- Closes the lower end of a valve's air cylinder and holds its return spring. Four a manifold, 400 a year.
- Datum: the cylinder's end shoulder, 44 mm across; distances run downward.
- Cylinder: an M41 × 1 male thread from 2 to 9 mm, after a 2 mm relief.
- Spring cage: a flat face 36 mm across presses on the cap 10 mm below the shoulder. The spring gives 278 N shut and 323 N open. At full lift the piston adds to this: air and liquid pressure give about 0.55 × 905 + 0.41 × 594 = 741 N in all.
- When the cap is unscrewed, the cage takes over the spring after 2 mm.
- A fitter removes it without special tools.
- A ring nut with a 45 mm hole must pass over the fitted cap.
- The deck is 51 mm below the shoulder. Whatever the cap leaves free is the drop for taking the actuator out.
- The cylinder vents through its own port. Cabinet air to 60 °C.

The cap is a plain cup, turned from 6061 and anodised, 44 mm across and 13 mm high. That diameter meets the cylinder's shoulder and passes the 45 mm nut. The knurl is cut into the surface, so it adds nothing to the diameter and gives fingers a grip.

Inside, the cup is 10 mm deep, so its floor meets the spring cage 2 mm before the rim reaches the shoulder, and the last two turns press the cage back to its place against the spring. The M41 × 1 thread ends in a 2 mm relief, which lets the tool run out before the floor.

About 6 mm of thread engages. At 741 N that is 741 / (π × 40 × 6 / 2) = 2.0 MPa in shear. After the 2 mm in which the cage takes over the spring, about 6 mm is still engaged, because the cap's thread moves down out of the cylinder's relief. So the spring cannot throw the cap off. Pilot air or liquid pressure still can: the piston then follows the cap and pushes the cage against it until the thread lets go. Before the cap is unscrewed, the pilot air must be shut off and vented and the pressure let off the liquid; the service instructions must say so.

The floor is 3 mm thick and has no hole, since the cylinder has its own vent. At 13 mm high, the cap leaves 38 mm above the deck for lowering the actuator.

The part in build123d (millimetres):

```python
"""End cap, drawn upside down: z = 0 is the rim, on the cylinder's shoulder, and z rises toward the floor, which is downward on the manifold."""

from math import pi
from types import SimpleNamespace as Sizes
from build123d import *

LARGE = Sizes(thread=25.4, pitch=25.4 / 20, nose=20.5, bore=16)  # 3/4 in flare for PFA tube, 1-20 UNEF
SMALL = Sizes(thread=19.05, pitch=25.4 / 20, nose=14.5, bore=9.65)  # 1/2 in flare, 3/4-20 UNEF
SCREW = 4
SUPPLY = Sizes(
    cap_d=44, cap_z=81.5, cap_h=13, cap_edge=0.5,
    rim=44, chamber=34, seat=LARGE.bore, land=1.5, seat_h=5, reach=15, lift=4, neck=10, disc=21,
    rod=12, rod_seal=30, bore=36, floor=40.5, piston=46, mouth=59, thread=41, spigot=9,
    tail=23, stop=77.5, stem=9, top=82, screw=6, screw_l=25,
    roof=89.5, wire=3.5, coil=32, turns=5, free=60)  # 278 N shut, checked to 5%, 323 N open
PURGE = Sizes(
    cap_d=37, cap_z=26, cap_h=40, cap_edge=1, stem=8, top=67.8, screw=SCREW, screw_l=10,
    rim=33, chamber=25, seat=SMALL.bore, land=1, seat_h=2, reach=15, lift=2.5, neck=8.5, disc=16.5,
    rod=10, rod_seal=14, bore=30, floor=20, piston=21, mouth=49, tail=18, stop=60,
    thread=34, spigot=24,  # the spring is slack four turns before the cap comes off
    roof=60, wire=2.8, coil=25, turns=5.5, free=50)  # 170 N shut, checked to 5%, 192 N open
PISTON_H = 8
RELIEF = 2
KNURL_PITCH, KNURL_H = 1.35, 0.25
SUPPLY.fitted, PURGE.fitted = (v.roof - v.piston - PISTON_H for v in (SUPPLY, PURGE))


def turned(profile):
    """A solid of revolution about z from (diameter, z) corners; a point marked "arc" is the middle of one."""
    points = [(p[0] / 2, *p[1:]) for p in profile]
    with BuildPart() as solid:
        with BuildSketch(Plane.XZ):
            with BuildLine():
                for a, b, c in zip(points[-1:] + points, points, points[1:] + points):
                    if "arc" in b:
                        ThreePointArc(a, b[:2], c)
                    elif "arc" not in c:
                        Line(b, c)
            make_face()
        revolve(axis=Axis.Z)
    return solid.part


def stub(outline):
    return turned([(0, outline[0][1]), *outline, (0, outline[-1][1])])


def cap_outline(v):
    d, c = v.cap_d, v.cap_edge
    return [(d - 2 * c, 0), (d, c), (d, v.cap_h - c), (d - 2 * c, v.cap_h)]


def cap_thread(v):
    depth = v.spigot + 1
    return [(v.thread + 0.4, depth), (v.thread + 0.4, depth - RELIEF), (v.thread, depth - RELIEF), (v.thread, 0)]


def knurl(d):
    with BuildSketch() as grooves, PolarLocations(d / 2, round(pi * d / KNURL_PITCH)):
        RegularPolygon(KNURL_H, 4)
    return grooves.sketch


with BuildPart() as cap:
    add(stub(cap_outline(SUPPLY)))
    add(stub(cap_thread(SUPPLY)), mode=Mode.SUBTRACT)
    extrude(knurl(SUPPLY.cap_d), SUPPLY.cap_h, mode=Mode.SUBTRACT)

result = cap.part
```
